Eight of these corner pieces tie an unmanned aircraft's two upright keel plates to the wing joiners above them and to the firewall behind them.

- Datum: the corner where the keel's face meets the face of the carried part, at 90°.
- The keel is 2.28 mm aluminium sheet and can be drilled to suit. Its edge meets the firewall, but stops 1.9 mm below the front wing joiner and 12.6 mm below the rear one.
- The carried part is held by one M6 screw, 22 mm from the keel's face. A socket must reach its nut or head.
- Worst load, at the rear wing joiner: 1.9 kN along the M6 screw, pulling the corner piece toward the carried part, in a 3.8 g pull-up. Apply a factor of 1.5.
- The joint to the keel is permanent and must not work loose under engine vibration.
- Outdoor use, damp.
- 96 a year.

At 96 a year, a standard angle needs only sawing and drilling. I take 38.1 x 38.1 x 6.35 mm in 7075-T6, cut 44 mm long, then tumbled. It stays bare, so it has to be inspected for corrosion.

The screw pulls 22 mm from the keel, which is 15.65 mm from the upright leg's inner face. That bends the leg's root with 1.9 kN x 15.65 mm = 29.7 N·m. Over 44 x 6.35² / 6 = 296 mm³ this is 100 MPa, or 151 MPa with the factor, well inside the alloy. The same distance leaves room for a socket round the nut.

Two 5 mm solid rivets, 22 mm apart, hold it to the keel and cannot unscrew. They sit 25 mm below the carried face, because the offset load pries there. At the rear joiner that is only 12.4 mm below the keel's edge, on which the piece pivots: 1.9 kN x 22 / 12.4 / 2 gives 1.69 kN of tension in each, beside 0.95 kN of shear. With the factor, both together come to 180 MPa in a 5 mm shank. Rivets of 2117-T4, with a strength of about 295 MPa, bear that; soft aluminium ones would not, so the order must name the alloy. Their 5.1 mm holes lie 11 mm from the ends, about two diameters.

CAD program (CadQuery, mm):

```python
"""Cleat."""

import cadquery as cq

SIDES = (-1, 1)
CLEAR = {3: 3.4, 4: 4.5, 5: 5.5, 6: 6.6, 8: 9}  # clearance holes by thread
RIVET_HOLE = 5.1
CLEAT_LEG, CLEAT_T, CLEAT_L, CLEAT_BOLT, CLEAT_RIVETS = 38.1, 6.35, 44, 22, (25, 11)  # each one under the rear wing joiner lifts 1.9 kN at 3.8 g


def make_cleat():
    return (
        cq.Workplane("XZ")
        .polyline([(0, 0), (-CLEAT_LEG, 0), (-CLEAT_LEG, -CLEAT_T), (-CLEAT_T, -CLEAT_T), (-CLEAT_T, -CLEAT_LEG), (0, -CLEAT_LEG)])
        .close()
        .extrude(CLEAT_L / 2, both=True)
        .faces(">Z")
        .workplane(origin=(-CLEAT_BOLT, 0, 0))
        .hole(CLEAR[6], 2 * CLEAT_T)
        .faces(">X")
        .workplane(origin=(0, 0, -CLEAT_RIVETS[0]))
        .pushPoints([(k * CLEAT_RIVETS[1], 0) for k in SIDES])
        .hole(RIVET_HOLE, 2 * CLEAT_T)
    )


result = make_cleat()
```
